Datum: joint face with the frame; distances rearward.

- Closes a washdown motor's rear; 3,000 a year.
- Frame: bore 137 mm, 2 mm O-ring; 3 mm index pin at 65 mm radius, horizontal, on the left seen from behind, reaching within 8.5 mm ahead of the joint.
- Four M6 tie bolts on 152 mm, 45°.
- Bearing 40 × 12 mm from 35 mm, sliding, with a 1.9 mm spring washer behind; then seal 30 × 7 mm.
- Two brush holders at 21 mm, left and right: 31 mm tubes, 2 mm O-rings, flanges curved to 73.5 mm radius, two M4 screws 44.4 mm apart.
- Conduit box at 21 mm, seated 84 mm above the axis, any of four ways: floor and seat 4 mm thick, hole 22.4 mm across flats, O-ring 28 × 2 mm. A 5 mm clip with a 19.3 mm mouth pulls with 3 kN. Three leads pass.
- Fan cover: three M4 screws on 143 mm, at 77 mm.
- Inside: three M4 screws for leads.
- M8 breather; M8 × 1 drain below.

Seats face several directions, and one watertight body must join them. That suits an investment casting in 304, with only seats, grooves and holes machined.

The body is a cup 143 mm across with a 7 mm side wall and a 5 mm floor. Twelve 3 mm ribs tie the floor to the bearing hub. The bearing seat is 40.02 mm, so the bearing can slide, and the seal is pressed in from inside against a 1.5 mm shoulder.

Pads of 73.5 mm radius carry the brush holders round 31.5 mm holes. Each hole widens to 34 mm, which squeezes the O-ring by a quarter. Small bosses inside keep the screw holes blind.

The neck is 38 mm across with a 15 mm bore for the leads. Four flats 22 mm apart let the box face four ways without turning. At the clip's groove the neck is a ring of 19 and 15 mm, and 3 kN gives 28 MPa there.

Ears 8.5 mm thick take the tie bolts, with hollows behind them for a socket. Three posts reach back to the fan cover.

CAD program (FreeCAD, mm):

```python
"""Rear endshield.

The joint face lies on z = 0; z points forward into the frame and y up, so distances rearward are negative.
FRONT_X, REAR_X and REAR_BEARING_X are places along the shaft, from the motor's mounting face.
"""

import math

import FreeCAD as App
import Part
from FreeCAD import Vector

FRAME_L = 222
FRONT_X = -32
REAR_X = FRONT_X - FRAME_L
FRAME_BORE = 137
SPIGOT_D, SPIGOT_L, SHIELD_BORE = FRAME_BORE - 0.1, 12, 129
CORD, GROOVE_D, GROOVE_W, GROOVE_AT = 2, 134, 2.8, 5  # O-ring cord and its groove in a spigot
NOTCH_W, NOTCH_L = 3.4, 4  # in the spigot, for the index pin
DRAIN_TAP = (8, 1, 12)
TIE_CIRCLE = 152
TIE_HOLE = 7
REAR_BEARING = (17, 40, 12)
REAR_BEARING_X = -301
REAR_SEAL = (15, 30, 7)
SEAL_STOP = (2, 1.5)
SEAL_MOUTH = (0.35, 1.2)
WAVE_H = 1.9
RIB_T = 3
CAST_FILLET = 2
CUP_D, CUP_L, CUP_CORNER = 143, 44, 8
EAR_T, EAR_R, EAR_FOOT, SCALLOP_R, SCALLOP_DEPTH = 8.5, 7, 31, 16, 3
PAD_R, PAD_L, BRUSH_PAD_W, TOP_PAD_W = 73.5, 42, 58, 42
BRUSH_DEPTH, RIB_R = 21, 75
CUP_WALL, REAR_HUB_D, REAR_HUB_L, RIBS, RIB_L = 5, 50, 58, 12, 49
POST_CIRCLE, POST_D, POST_L, POST_TAP, POSTS = 143, 9, 77, (4, 0.7, 10.5), 3
NECK_D, NECK_H, NECK_SPIGOT, NECK_FLATS, NECK_BORE, NECK_GROOVE, NECK_HEAD = 38, 84, 26, 22, 15, 19, 3
NECK_RING, NECK_RING_W, NECK_RING_DEPTH = 28, 2.8, 1.5  # the O-ring's groove in the neck's shoulder
BREATHER_TAP = (8, 1.25)
REAR_BREATHER = (52, 105)  # radius and angle, between two ribs
INDEX_R = 65
HOLDER_SCREWS = 44.4
TUBE_D = 31
TUBE_SEAT_R = 68.5
HOLDER_TAP = (4, 0.7, 5.6)
HOLDER_SPOT = (6, 69)
TUBE_HOLE = TUBE_D + 0.5
TUBE_SEAT_D = TUBE_D + 1.5 * CORD
BOX_WALL = 3
BOX_SEAT_H = 1
EARTH_TAP = (4, 0.7, 7)
CLIP_T = 5
CLIP_LIFT = 1
CLIP_SLOT = CLIP_LIFT + CLIP_T
NECK_TOP = NECK_H + BOX_SEAT_H + BOX_WALL + CLIP_SLOT + NECK_HEAD
SHIELD_BOND, PAD_D = Vector(0, 42, -27), 10  # the earth lead's boss inside the rear endshield, and the diameter of all such bosses
P_CLIP_SPREAD = 30  # a clip's boss stands at this angle to each side of the earth lead's, on the same circle
SIDES = (-1, 1)
X, Y, Z = Vector(1, 0, 0), Vector(0, 1, 0), Vector(0, 0, 1)


def polar(radius, angle, z=0):
    return Vector(radius * math.cos(math.radians(angle)), radius * math.sin(math.radians(angle)), z)


def corners(circle, z=0):
    """Four places at 45 degrees."""
    return [polar(circle / 2, 45 + 90 * i, z) for i in range(4)]


def turned(*outline):
    """A solid of revolution about z, from (radius, z) points."""
    points = [Vector(r, 0, z) for r, z in outline]
    return Part.Face(Part.makePolygon(points + points[:1])).revolve(Vector(), Z, 360)


def tapped(size, pitch, depth, place, up=Z):
    """The room of a blind tapped hole below its place: thread, run-out and drill point."""
    core, floor = round(size - pitch, 1) / 2, -depth - 1.6 * pitch
    room = turned((0, 0), (size / 2, 0), (size / 2, -depth), (core, -depth), (core, floor),
                  (0, floor - core * math.tan(math.radians(20))))
    return room.transformed(App.Placement(place, App.Rotation(Z, up)).toMatrix())


def lugs(diameter, tip_r, foot, thickness):
    """Four three-cornered lugs for the tie bolts, rooted in a disc."""
    root = math.sqrt(diameter**2 - foot**2) / 2 - 0.5
    tip = TIE_CIRCLE / 2 + tip_r * math.sqrt(2)
    outline = [Vector(0, 0, 0), Vector(root, -foot / 2, 0), Vector(tip, 0, 0), Vector(root, foot / 2, 0), Vector(0, 0, 0)]
    lug = Part.Face(Part.makePolygon(outline)).extrude(Vector(0, 0, -thickness))
    lug = lug.makeFillet(tip_r, [e for e in lug.Edges if e.CenterOfMass.x > tip - 0.01])
    return [lug.rotated(Vector(), Z, 45 + 90 * i) for i in range(4)]


def spigot():
    """The outline of an endshield's spigot with its O-ring groove, from the joint face outward."""
    r, near, far = SPIGOT_D / 2, GROOVE_AT - GROOVE_W / 2, GROOVE_AT + GROOVE_W / 2
    return [(r, 0), (r, near), (GROOVE_D / 2, near), (GROOVE_D / 2, far), (r, far), (r, SPIGOT_L - 1), (r - 0.5, SPIGOT_L)]


def notch():
    """The room of the notch in a spigot's tip, from the joint face; it lies on the axis of poles and brushes."""
    return Part.makeBox(12, NOTCH_W, 2 * NOTCH_L, Vector(INDEX_R - 6, -NOTCH_W / 2, SPIGOT_L - NOTCH_L))


REAR_DRAIN = Vector(0, -CUP_D / 2, -BRUSH_DEPTH)


def rear_bore():
    """The outline of the rear endshield's bore, from inside outward: sliding bearing seat, seal seat, shoulder."""
    seat, mouth = REAR_BEARING[1] / 2 + 0.01, REAR_BEARING_X + REAR_BEARING[2] - REAR_X
    seal, floor = REAR_SEAL[1] / 2, REAR_BEARING_X - WAVE_H - REAR_X
    stop, back = seal - SEAL_STOP[0], SEAL_STOP[1] - REAR_HUB_L
    return [(seat + 0.5, mouth), (seat, mouth - 0.5), (seat, floor), (seal + SEAL_MOUTH[0], floor), (seal, floor - SEAL_MOUTH[1]),
            (seal, back), (stop, back), (stop, -REAR_HUB_L)]


def neck_square():
    """The neck's spigot has four flats: the box goes on facing any of four ways, and can't turn."""
    flats = Part.makeBox(NECK_FLATS, NECK_FLATS, NECK_TOP, Vector(-NECK_FLATS / 2, -NECK_FLATS / 2, 0))
    return Part.makeCylinder(NECK_SPIGOT / 2, NECK_TOP).common(flats)


NECK = App.Placement(Vector(0, 0, -BRUSH_DEPTH), App.Rotation(X, -90))
P_CLIP_SEATS = [polar(SHIELD_BOND.y, 90 - side * P_CLIP_SPREAD, -BRUSH_DEPTH) for side in SIDES]
POST_ENDS = [polar(POST_CIRCLE / 2, 90 + i * 360 / POSTS, -POST_L) for i in range(POSTS)]


def rear_ribs():
    """The ribs on the back of the rear endshield, with the root of its hub."""
    height = RIB_L - CUP_L + CUP_CORNER
    bars = []
    for i in range(RIBS // 2):
        length = 2 * RIB_R if i else CUP_D - 1  # shorter behind the brush tubes
        bar = Part.makeBox(length, RIB_T, height, Vector(-length / 2, -RIB_T / 2, -RIB_L))
        bars.append(bar.rotated(Vector(), Z, i * 360 / RIBS))
    ribs = Part.makeCylinder(REAR_HUB_D / 2, height, Vector(0, 0, -RIB_L)).multiFuse(bars).removeSplitter()
    roots = [e for e in ribs.Edges
             if e.BoundBox.ZLength > height / 2 and math.hypot(e.CenterOfMass.x, e.CenterOfMass.y) < REAR_HUB_D]
    return ribs.makeFillet(CAST_FILLET, roots)


def rear_casting():
    """The rear endshield with its spigot's groove and its neck's bore, before the other bores, holes and grooves and the notch."""
    floor, mouth = CUP_WALL - CUP_L, rear_bore()[0][1]
    cup = Part.makeCylinder(CUP_D / 2, CUP_L, Vector(0, 0, -CUP_L))
    cup = cup.makeFillet(CUP_CORNER, [e for e in cup.Edges if e.CenterOfMass.z < -CUP_L + 0.01])

    # round off only the seams where the ribs run into the cup
    ribs = rear_ribs()
    own_edges = Part.Compound(cup.Edges + ribs.Edges)
    cup = cup.fuse(ribs)
    seams = [e for e in cup.Edges if Part.Vertex(e.discretize(3)[1]).distToShape(own_edges)[0] > 0.01]
    cup = cup.makeFillet(CAST_FILLET / 2, seams)

    # pads under the brush tubes and the neck
    pads = Part.makeBox(4 * PAD_R, BRUSH_PAD_W, PAD_L, Vector(-2 * PAD_R, -BRUSH_PAD_W / 2, -PAD_L))
    pads = pads.fuse(Part.makeBox(TOP_PAD_W, 2 * PAD_R, PAD_L, Vector(-TOP_PAD_W / 2, 0, -PAD_L)))
    disc = Part.makeCylinder(PAD_R, PAD_L, Vector(0, 0, -PAD_L)).rotated(Vector(), Z, -90)
    cup = cup.fuse(disc.common(pads).removeSplitter()).removeSplitter()

    cup = cup.cut([Part.makeCylinder(SCALLOP_R, CUP_L - EAR_T, p)
                   for p in corners(CUP_D + 2 * (SCALLOP_R - SCALLOP_DEPTH), -CUP_L)])  # room for a socket
    cup = cup.multiFuse(lugs(CUP_D, EAR_R, EAR_FOOT, EAR_T)).removeSplitter()
    cup = cup.multiFuse([Part.makeCylinder(POST_D / 2, POST_L - CUP_L + CUP_CORNER - 2, p) for p in POST_ENDS])

    neck = Part.makeCylinder(NECK_D / 2, NECK_H).fuse(neck_square()).removeSplitter()
    cup = cup.fuse(neck.transformed(NECK.toMatrix())).removeSplitter()
    cup = cup.cut(Part.makeCylinder(NECK_BORE / 2, NECK_TOP, NECK.Base, Y))  # for the leads

    cup = cup.fuse(turned((0, 0), *spigot(), (0, SPIGOT_L)))
    cup = cup.cut(turned((0, SPIGOT_L), (SHIELD_BORE / 2, SPIGOT_L), (SHIELD_BORE / 2, floor + 3), (SHIELD_BORE / 2 - 3, floor), (0, floor)))
    cup = cup.multiFuse([
        Part.makeCylinder(REAR_HUB_D / 2, mouth - floor, Vector(0, 0, floor)),
        Part.makeCone(REAR_SEAL[1] / 2 + 5, REAR_HUB_D / 2, REAR_HUB_L - RIB_L, Vector(0, 0, -REAR_HUB_L)),
    ]).removeSplitter()

    bosses = [Part.makeCylinder(PAD_D / 2, p.z - floor, Vector(p.x, p.y, floor))
              for p in [SHIELD_BOND] + P_CLIP_SEATS]  # two for the clips that keep the leads off the commutator
    cup = cup.multiFuse(bosses).removeSplitter()
    feet = [e for e in cup.Edges
            if abs(e.CenterOfMass.z - floor) < 0.01 and abs(e.CenterOfMass.x) > PAD_D
            and type(e.Curve) == Part.Circle and abs(e.Curve.Radius - PAD_D / 2) < 0.01]
    cup = cup.makeFillet(CAST_FILLET, feet)

    across = math.sqrt(SHIELD_BORE**2 - HOLDER_SCREWS**2)
    return cup.multiFuse([
        Part.makeCylinder(POST_D / 2, POST_D / 2 - BRUSH_DEPTH - floor, Vector(i * across / 2, j * HOLDER_SCREWS / 2, floor))
        for i in SIDES for j in SIDES
    ]).removeSplitter()  # keep the brush tubes' screw holes blind


def make_ring(bore, outside, width):
    return Part.makeCylinder(outside / 2, width).cut(Part.makeCylinder(bore / 2, width))


def on_neck(shape, height):
    """A shape moved from the origin to a height on the neck."""
    return shape.transformed((NECK * App.Placement(Vector(0, 0, height), App.Rotation())).toMatrix())


shield = rear_casting()
shield = shield.cut(turned((0, rear_bore()[0][1]), *rear_bore(), (0, -REAR_HUB_L)))
shield = shield.cut(on_neck(make_ring(NECK_GROOVE, NECK_D, CLIP_SLOT), NECK_TOP - NECK_HEAD - CLIP_SLOT))
shield = shield.cut(on_neck(make_ring(NECK_RING, NECK_RING + 2 * NECK_RING_W, NECK_RING_DEPTH), NECK_H - NECK_RING_DEPTH))
shield = shield.cut(notch())

holes = [Part.makeCylinder(DRAIN_TAP[0] / 2, DRAIN_TAP[2], REAR_DRAIN, Y)]
holes += [Part.makeCylinder(TIE_HOLE / 2, EAR_T, p) for p in corners(TIE_CIRCLE, -EAR_T)]
holes += [tapped(*POST_TAP, p, -Z) for p in POST_ENDS]
holes.append(tapped(*EARTH_TAP, SHIELD_BOND))
holes += [tapped(*POST_TAP, p) for p in P_CLIP_SEATS]
holes.append(Part.makeCylinder(BREATHER_TAP[0] / 2, CUP_WALL, polar(*REAR_BREATHER, -CUP_L)))
shield = shield.cut(holes)

for side in SIDES:
    out = Vector(side, 0, 0)
    # the brush tube and its O-ring
    shield = shield.cut(Part.makeCylinder(TUBE_HOLE / 2, 15, Vector(side * (PAD_R - 15), 0, -BRUSH_DEPTH), out))
    shield = shield.cut(Part.makeCylinder(TUBE_SEAT_D / 2, 10, Vector(side * TUBE_SEAT_R, 0, -BRUSH_DEPTH), out))
    for end in SIDES:
        screw = Vector(side * HOLDER_SPOT[1], end * HOLDER_SCREWS / 2, -BRUSH_DEPTH)
        shield = shield.cut(Part.makeCylinder(HOLDER_SPOT[0] / 2, 10, screw, out))
        shield = shield.cut(tapped(*HOLDER_TAP, screw, out))

result = shield.removeSplitter()
Part.show(result)
```
